We need the winged finger grip of a small screw-driven syringe. One hand holds it against 0.3 N m while the other turns the handle. It also keeps a split nut shut.

Datum: the grip's rear face, forwards positive. It slides on from the front, over a barrel of 10.1 mm with its label, until the nut sits inside. The nut is a taper plug, 12.08 mm across at 0 and 0.5° a side, ending at 10 mm. Across its back lies a key 15.7 x 3.7 mm, 1 mm thick. On the key's line two latches, 2.8 mm wide, reach forwards to 8.4 mm. Their hooks stand 8.3 mm from the axis with catch faces at 2.6 mm, and need 0.3 mm of room to spring out. The barrel's collar, 10.5 mm across at 10.1 to 11.6 mm, must be gripped too.

The label starts at 15.6 mm; stay behind it. Width limit 30 mm. Wiped with disinfectant. We mould 1,000,000 a year.

Two jobs shape this piece: a hold for two fingers, and a tight sleeve round the nut. It is injection moulded in acetal, which is tough enough for a press fit. Wiping is to be tested with the disinfectants in use.

The section is a round hub running out into two wings, about 25 mm across, with a dished face on each for a finger. The wings are cored from the front to 0.85 mm side walls, and the tool needs no slides. Their floors stay 2.3 mm thick, so they cool last and may sink at the back; the first mouldings are to be checked there. Draft is 1° outside and in the hollows.

The hollows' floors lie 2.3 mm from the back, which gives the latch hooks their 0.3 mm. A keyway 15.8 x 3.8 mm leads the latches in and narrows by 3° a side, so it turns the nut into line.

The seat is 12 mm, 0.08 mm tight on the nut. At 10 mm a ledge stops the nut, and its 10.42 mm bore grips the collar. The front is swept back from 14.8 mm at the hub, clear of the label.

The model, in CadQuery:

```python
"""Grip."""

from math import hypot, radians, sqrt, tan
import cadquery as cq

DRAFT = 1
CORNER_R = 0.25
SLOPE = tan(radians(DRAFT))
GRIP_WINGS = (7.15, 12.6, 1.4, 20, 27)
GRIP_L, GRIP_SWEEP, GRIP_WALL, MOUTH_D = 14.8, 12.6, 0.85, 12.4
GRIP_EDGE, OPENING_EDGE = 0.3, 0.15
WINDOW_R = 0.4  # the windows' inner corners are rounded for the steel
GRIP_BACK = 2.3  # the floor of the hollow wings
COLLAR_D = 10.5
SEAT_D, SEAT_L, SEAT_DRAFT, SEAT_TIGHT, LEDGE_L = 12, 10, 0.5, 0.08, 1.5
KEY_SPAN, KEY_W, KEY_L, KEY_R, KEY_DRAFT = 15.8, 3.8, 8.5, 0.5, 3  # the keyway across the grip's back


def winged(hub, reach, tip, dish, full, inset=0, z=0):
    """A round hub with two wings, half a turn apart; a finger presses on the dished face of each."""
    hub, reach, tip, dish, full = hub - inset, reach - inset, tip - inset, dish + inset, full - inset
    ear = cq.Vector(reach - tip, 0)

    def tangents(r):
        x = ((hub + r) ** 2 - (tip + r) ** 2 + ear.x**2) / (2 * ear.x)
        centre = cq.Vector(x, sqrt((hub + r) ** 2 - x**2))
        return centre * (hub / (hub + r)), ear + (centre - ear) * (tip / (tip + r))

    (a, b), (d, c) = tangents(-full), tangents(dish)
    section = cq.Workplane("XY", origin=(0, 0, z)).moveTo(a.x, a.y)
    for side in (1, -1):
        section = (
            section.radiusArc(b * side, -full)
            .threePointArc((reach * side, 0), c * side)
            .radiusArc(d * side, dish)
            .radiusArc(a * -side, -hub)
        )
    return section.close().val()


def winged_body(back, front, inset=0):
    """The winged section at the front, drafted down to the back."""
    sections = [
        winged(*GRIP_WINGS, inset=inset + (front - back) * SLOPE, z=back),
        winged(*GRIP_WINGS, inset=inset, z=front),
    ]
    return cq.Workplane(obj=cq.Solid.makeLoft(sections, True))


def seat_r(z, tight=0):
    """The radius of the nut's taper seat, at z from the grip's back."""
    return (SEAT_D + tight) / 2 - z * tan(radians(SEAT_DRAFT))


def wing_hollows():
    """The rooms in the grip's wings, open toward the front."""
    hub, front = MOUTH_D / 2 + GRIP_WALL, GRIP_L + 1
    core = (
        cq.Workplane("YZ")
        .polyline([(0, 0), (hub + front * SLOPE, 0), (hub, front), (0, front)])
        .close()
        .revolve(360, (0, 0), (0, 1))
    )
    return (
        winged_body(GRIP_BACK, front, GRIP_WALL)
        .cut(core)
        .edges(cq.selectors.BoxSelector((-hub, -hub, GRIP_BACK + 1), (hub, hub, front - 1)))
        .fillet(WINDOW_R)
        .faces("<Z")
        .edges()
        .fillet(CORNER_R)
    )


def keyway():
    """The slot that leads the nut's latches into the hollow wings; it narrows, and so turns the nut into line."""
    outline = cq.Sketch().rect(KEY_SPAN, KEY_W).vertices().fillet(KEY_R)
    return cq.Workplane("XY").placeSketch(outline).extrude(KEY_L, taper=KEY_DRAFT)


front, floor, ledge = GRIP_L + 1, SEAT_L + LEDGE_L, (COLLAR_D - SEAT_TIGHT) / 2
sweep = cq.Workplane("XZ").ellipse(GRIP_SWEEP, GRIP_L).extrude(GRIP_SWEEP, both=True)
grip = winged_body(0, front).intersect(sweep)
grip = grip.faces("<Z").edges().fillet(GRIP_EDGE)
grip = (
    grip.faces(cq.selectors.NearestToPointSelector((0, 0, GRIP_L)))
    .edges("not |Y")
    .fillet(GRIP_EDGE)
)

# The wings' windows, in the domed front
hollows = wing_hollows()


def on_window_rim(edge):
    """Whether an edge runs round a window, where a hollow opens through the domed front."""
    p = edge.positionAt(0.5)
    on_dome = abs(hypot(p.x / GRIP_SWEEP, p.z / GRIP_L) - 1) < 1e-3
    return on_dome and hollows.val().distance(cq.Vertex.makeVertex(p.x, p.y, p.z)) < 0.01


grip = grip.cut(hollows).edges().filter(on_window_rim).fillet(OPENING_EDGE)

# The nut's seat, a ledge that stops the nut and grips the barrel's collar, and the wider mouth
seat = (
    cq.Workplane("XZ")
    .polyline([
        (0, 0), (seat_r(0), 0), (seat_r(SEAT_L), SEAT_L), (ledge, SEAT_L), (ledge, floor),
        (MOUTH_D / 2 - (front - floor) * SLOPE, floor), (MOUTH_D / 2, front), (0, front),
    ])
    .close()
    .revolve(360, (0, 0), (0, 1))
)


def on_mouth_rim(edge):
    """Whether an edge runs round the mouth, where it opens through the domed front."""
    ends = (edge.startPoint(), edge.endPoint())
    return all(p.z > floor + 1 and hypot(p.x, p.y) < MOUTH_D / 2 for p in ends)


grip = grip.cut(seat).edges().filter(on_mouth_rim).fillet(OPENING_EDGE)

result = grip.cut(keyway())
```
